In the wire feeder of a soldering robot, a knurled drive wheel pushes 0.8 mm solder wire, and this free wheel presses the wire against it.

The drive wheel has a diameter of 22 and a width of 8, and the wire runs over its middle. Our wheel turns on a sprung lever. With no wire in, the two rims touch and the axes are 22 apart. It runs on two 695 bearings (5 × 13 × 4) side by side, which must stay in it without a clip. The lever presses with about 30 N. The wire passes at up to 50 mm/s and must neither wander sideways nor lose contact with the knurl. Flux dust settles on everything. 300 a year.

Rims that touch at 22 between axes, against a drive wheel of 22, call for a wheel of 22. Its width of 8 is that of the two bearings together.

The groove decides whether it feeds. It is 1.3 wide, so 0.8 wire can wander only 0.25 to either side, and 0.5 deep, so 0.3 of the wire stands proud and the knurl bites. The lever lifts by the same 0.3.

I turn the wheel from 303 stainless bar: flux does not rust it, and the groove wears less than it would in aluminium. Rim, groove and bore are cut in one chucking, so they run true to each other. The bore is 12.99, a light press on the 13 mm bearings, with a small lead-in at one end. Between groove and bore 4 mm of metal remains.

The model, in CadQuery:

```python
"""Pressure wheel."""

import cadquery as cq

WHEEL_D = 22
WHEEL_X = (9.5, 17.5)
WIRE_X = sum(WHEEL_X) / 2


def turned(profile):
    """A body of revolution about z from its (diameter, z) corners."""
    return (
        cq.Workplane("XZ")
        .polyline([(d / 2, z) for d, z in profile])
        .close()
        .revolve(360, (0, 0), (0, 1))
    )


SEAT_695 = 12.99

z0, z1 = WHEEL_X
wheel = turned([
    (SEAT_695, z0),
    (WHEEL_D, z0),
    (WHEEL_D, WIRE_X - 0.65),
    (WHEEL_D - 1, WIRE_X - 0.65),
    (WHEEL_D - 1, WIRE_X + 0.65),
    (WHEEL_D, WIRE_X + 0.65),
    (WHEEL_D, z1),
    (13.6, z1),
    (SEAT_695, z1 - 0.3),
])

result = wheel
```
